A clevis in our swing unit runs on rollers, and each side wall needs a track for one of them. We need 600 tracks a year. Measure x rearward from the arm's pivot, z from the cylinder's axis, and y out from the unit's middle plane.

The roller is 35 mm in diameter and lies between y 35 and 51. Its centre travels from x 35 to 200 at z 0. It presses up or down with up to 2.2 kN at the rear end, and upward with an estimated 2.5 kN over the last 30 mm at the front. A second roller ends at y 35, and the roller pin's tip reaches y 54.6.

The wall's inner face is at y 58, with a groove 60.1 mm high and 3 deep from x 27 back to x 219, its front corners rounded to a 9 mm radius. M6 screws come through it at x 118 and 153, z ±24. A 26 mm grease hole is at x 135.5, z 0. With the arm down, a boss 44 mm across stands at x 12, z -34, out to y 54. Expect grit from welding.

The roller must be held both ways, so the track is a channel. It is milled from C45 flat bar, and its rails are hardened by induction and ground, because a soft rail would wear under the roller.

The slot is 35.1 mm, which gives the 35 mm roller 0.1 of play so that it rolls on one rail at a time. The back is 6 mm thick and puts the floor at y 55, 0.4 clear of the pin's tip. The rails end at y 36, 1 mm short of the second roller.

Each rail is 12.45 mm thick and reaches 25 mm from the back, enough for M6 threads 12 deep, so no screw head stands in the roller's way.

The track starts at x 31, 4 mm ahead of the last roller centre. Square front corners would foul the groove's rounded ones, and the lower one the arm's boss too. Both are cut off by 11 mm, because the same track is turned over for the other wall. That leaves the rail only about 5 mm thick at the roller's last place, so its strength under the 2.5 kN there is to be tested. A 26 mm hole continues the grease hole.

The part in CadQuery (millimetres):

```python
"""Track. X is the brief's x, Y is its z, and Z is its y less 61."""

import math
import cadquery as cq

ROOT_R = 1  # inside corners of milled pieces that are hardened
PITCH = {5: 0.8, 6: 1, 8: 1.25, 10: 1.5, 12: 1.75}
REAR = 219
DATA_AT = (135.5, 3.5)
ACCESS_AT, ACCESS_D = (DATA_AT[0], 0), 26  # rollers and tracks are greased through it
TRACK_X, TRACK_H, TRACK_T, TRACK_BASE, TRACK_CORNER = (31, 217), 60, 25, 6, 11
TRACK_GAP = 35.1
TRACK_HOLES_AT = [(x, z) for x in (118, 153) for z in (-24, 24)]
TRACK_TAP = 12


def drill_depth(m, depth):
    return depth + 3 * PITCH[m]


def tapped(m, depth, point=140):
    """A tapped hole from z = 0 downward. point: the drill's angle."""
    r, drill_r = m / 2, (m - PITCH[m]) / 2
    deep = drill_depth(m, depth)
    tip = deep + drill_r / math.tan(math.radians(point / 2))
    return (
        cq.Workplane("XZ")
        .polyline([(0, 0), (r, 0), (r, -depth), (drill_r, -depth), (drill_r, -deep), (0, -tip)])
        .close()
        .revolve(360, (0, 0, 0), (0, 1, 0))
    )


# A channel with its back on z = 0 and its rails below
channel = (
    cq.Workplane("XY")
    .workplane(offset=-TRACK_BASE)
    .rect(2 * REAR, TRACK_GAP)
    .extrude(-TRACK_T)
    .edges("|X and >Z")
    .fillet(ROOT_R)
)
tap = tapped(6, TRACK_TAP).val()
taps = cq.Workplane("XY").pushPoints(TRACK_HOLES_AT).eachpoint(lambda loc: tap.moved(loc))

track = (
    cq.Workplane("XY")
    .moveTo(sum(TRACK_X) / 2, 0)
    .rect(TRACK_X[1] - TRACK_X[0], TRACK_H)
    .extrude(-TRACK_T)
    .edges("|Z and <X")
    .chamfer(TRACK_CORNER)  # room for the arm's boss, which is left as cast
    .cut(channel)
    .pushPoints([ACCESS_AT])
    .hole(ACCESS_D)
    .cut(taps)
)

result = track
```
